If its controller fails, the steered unit of our driverless truck must hit steel at 95° to either side. Design the moving half of that stop.

It rides on the traction motor, which turns about the steering axis. Datum: that axis, and the top of the motor's flange. The flange is 166 mm across; above it the motor's body is 130 mm. Four M8 screws sit on a 150 mm circle, at 45° to the truck's length, and any of them may be longer.

The fixed half is a plate on the +x side, reaching from 2 mm below the datum to 8 mm above. Its two flanks point at the axis, 24.5° either side of +x, and run from 96 to 145 mm out. Steering torque peaks at 300 N m. One per truck, 100 a year.

The stop belongs opposite the fixed plate, so I make it a flat sector centred on −x. Its half angle follows: 180 − 95 − 24.5 = 60.5°. Both flanks then point at the axis and meet the fixed flanks face to face.

The inner radius of 66 clears the motor's body by 1 mm. The outer radius of 110 overlaps the fixed flank by about 14 mm. At 8 mm thick, the sector ends level with the fixed plate's top. A peak of 300 N m at a radius of 103 is 2.9 kN, and on 14 × 8 mm that presses 26 MPa, easy for S235.

It needs no fixings of its own. Two of the motor's screws, in longer form, pass through 9 mm holes. The outline is laser cut, the holes are drilled, and the part is zinc plated.

CAD program (build123d, mm):

```python
"""Steering stop. A sector on the motor's flange."""

import math
from build123d import *

MOTOR_PCD = 150
STEER_STOP = 95
STOP_FLANK = 24.5
STOP_R = (66, 110)
STOP_T = 8
CLEAR = {3: 3.4, 4: 4.5, 5: 5.5, 6: 6.6, 8: 9, 10: 11, 12: 13, 16: 17.5}


def tan(degrees):
    return math.tan(math.radians(degrees))


def ring_of(diameter, count, start=0):
    return [(diameter / 2 * math.cos(a), diameter / 2 * math.sin(a)) for a in (math.radians(start + 360 * k / count) for k in range(count))]


def counterclockwise(points):
    area = sum(a[0] * b[1] - b[0] * a[1] for a, b in zip(points, [*points[1:], points[0]]))
    return points if area > 0 else points[::-1]


def outline(points):
    """A flat shape through points (x, y), or (x, y, radius) for a round corner."""
    with BuildSketch() as shape:
        Polygon(*counterclockwise([p[:2] for p in points]), align=None)
        for x, y, radius in (p for p in points if len(p) == 3):
            fillet(shape.vertices().sort_by_distance((x, y, 0))[0], radius)
    return shape.sketch


STOP_HOLES = ring_of(MOTOR_PCD, 4, 45)[1:3]

inner, outer = STOP_R
reach = 2 * outer / tan(180 - STEER_STOP - STOP_FLANK)
with BuildPart() as stop:
    with BuildSketch():
        Circle(outer)
        Circle(inner, mode=Mode.SUBTRACT)
        add(outline([(0, 0), (-reach, 2 * outer), (-2 * outer, 0), (-reach, -2 * outer)]), mode=Mode.INTERSECT)
        with Locations(*STOP_HOLES):
            Circle(CLEAR[8] / 2, mode=Mode.SUBTRACT)
    extrude(amount=STOP_T)

result = stop.part
```
